Six UV-C tubes stand in a ring round a 30 mm square mast, and a disc at each end of them, 20 discs a year, carries their lampholders in full ultraviolet light. From the mast's axis, the tubes lie at radius 90, at 30° and every 60° on; each holder is 22 wide and 8.4 thick, reaches inward to radius 48, and has an M3 thread at radius 64 and a peg 4 across and 3 long at radius 80, and it must not twist when a tube is given its quarter turn. The disc rests on four 3 mm pin ends that stand 5 mm out of the mast's front and back at x = ±11.5, is bolted by M5 to brackets at x = ±33, takes a sensor's ST2.9 tapping screws at y = ±28, and lets two 2 mm wires pass at radius 33, at 300°.

Ultraviolet light decides the material. ASA bears it better than most plastics that print well, though its life here must be tested. At 20 a year a mould doesn't pay, so the disc is printed flat and solid, with its lugs up.

It is 176 mm across and 6 mm thick, bevelled to 4 mm at the rim. The square bore is 30.8 mm, so it slides along the mast and still rests on about 4 mm of each pin.

Each holder sits between two lugs, 22.4 mm apart and as high as the holder. With the peg in its 4.4 mm hole they take the twist of a tube change, so the M3 screw only clamps.

Four 6 mm wire holes at radius 33 mirror one another, so one piece serves at both ends. The sensor's screws cut into 2.3 mm holes. Twelve triangular windows lie between the holders.

The part in build123d (millimetres):

```python
"""Lamp disc. The same piece above and below; the holders lie between the lugs."""

import math
from build123d import *

SERIES_30 = dict(size=30, slot=8.2, lip=2.1, room=8.25, side=2.8, deep=9, core=6.8)
MAST = SERIES_30["size"]
CLEAR = {3: 3.4, 4: 4.5, 5: 5.5}  # clearance holes
PILOT = 2.3
PRINT_PLAY, MAST_PLAY = 0.4, 0.8  # of a printed seat, and of a printed bore that slides along the mast
ANGLE_HOLE = 18
LEAD_IN = 0.5
TUBES = 6
TUBE_R = 90
TUBE_ANGLES = [360 / TUBES * (k + 0.5) for k in range(TUBES)]
HOLDER_W = 22
HOLDER_T = 8.4
HOLDER_SCREW = 26
HOLDER_PEG, HOLDER_PEG_D, HOLDER_PEG_L = 10, 4, 3  # the peg that keeps a holder from turning
DISC_D, DISC_T, DISC_RIM = 176, 6, 4
LUG_R, LUG_L, LUG_T = 64, 9, 3
WINDOW = [(44, 9), (70, 3), (69, 19)]  # the triangular openings, two between each pair of holders
WIRE_HOLE_R, WIRE_HOLE_D = 33, 6
ANGLE_R = MAST / 2 + ANGLE_HOLE
SENSOR_SCREW_Y = 28
HIGH = (Align.CENTER, Align.CENTER, Align.MAX)


def polar(r, degrees):
    return r * math.cos(math.radians(degrees)), r * math.sin(math.radians(degrees))


def bolt_circle(pcd, count, start=0):
    return [polar(pcd / 2, start + 360 * k / count) for k in range(count)]


with BuildPart() as disc:
    with BuildSketch():
        Circle(DISC_D / 2)
        Rectangle(MAST + MAST_PLAY, MAST + MAST_PLAY, mode=Mode.SUBTRACT)
        with PolarLocations(0, TUBES):
            Polygon(*WINDOW, align=None, mode=Mode.SUBTRACT)
            Polygon(*[(x, -y) for x, y in reversed(WINDOW)], align=None, mode=Mode.SUBTRACT)
        with Locations(*bolt_circle(2 * ANGLE_R, 2)):
            Circle(CLEAR[5] / 2, mode=Mode.SUBTRACT)
        with Locations(*[polar(WIRE_HOLE_R, a) for a in (60, 120, 240, 300)]):
            Circle(WIRE_HOLE_D / 2, mode=Mode.SUBTRACT)
        with Locations(*[polar(TUBE_R - HOLDER_SCREW, a) for a in TUBE_ANGLES]):
            Circle(CLEAR[3] / 2, mode=Mode.SUBTRACT)
        with Locations((0, SENSOR_SCREW_Y), (0, -SENSOR_SCREW_Y)):
            Circle(PILOT / 2, mode=Mode.SUBTRACT)
    extrude(amount=DISC_T)
    chamfer([e for e in disc.edges().filter_by(Plane.XY) if e.center().length < MAST / 1.5], LEAD_IN)
    chamfer(disc.faces().sort_by(Axis.Z)[0].outer_wire().edges(), DISC_T - DISC_RIM)  # the back is thicker inside the rim
    with Locations(*[(*polar(TUBE_R - HOLDER_PEG, a), DISC_T) for a in TUBE_ANGLES]):
        Cylinder((HOLDER_PEG_D + PRINT_PLAY) / 2, HOLDER_PEG_L + 0.6, align=HIGH, mode=Mode.SUBTRACT)
    with BuildSketch(Plane.XY.offset(DISC_T)):
        with PolarLocations(LUG_R, TUBES, TUBE_ANGLES[0]):
            with GridLocations(0, HOLDER_W + PRINT_PLAY + LUG_T, 1, 2):
                Rectangle(LUG_L, LUG_T)
    extrude(amount=HOLDER_T)

result = disc.part
```
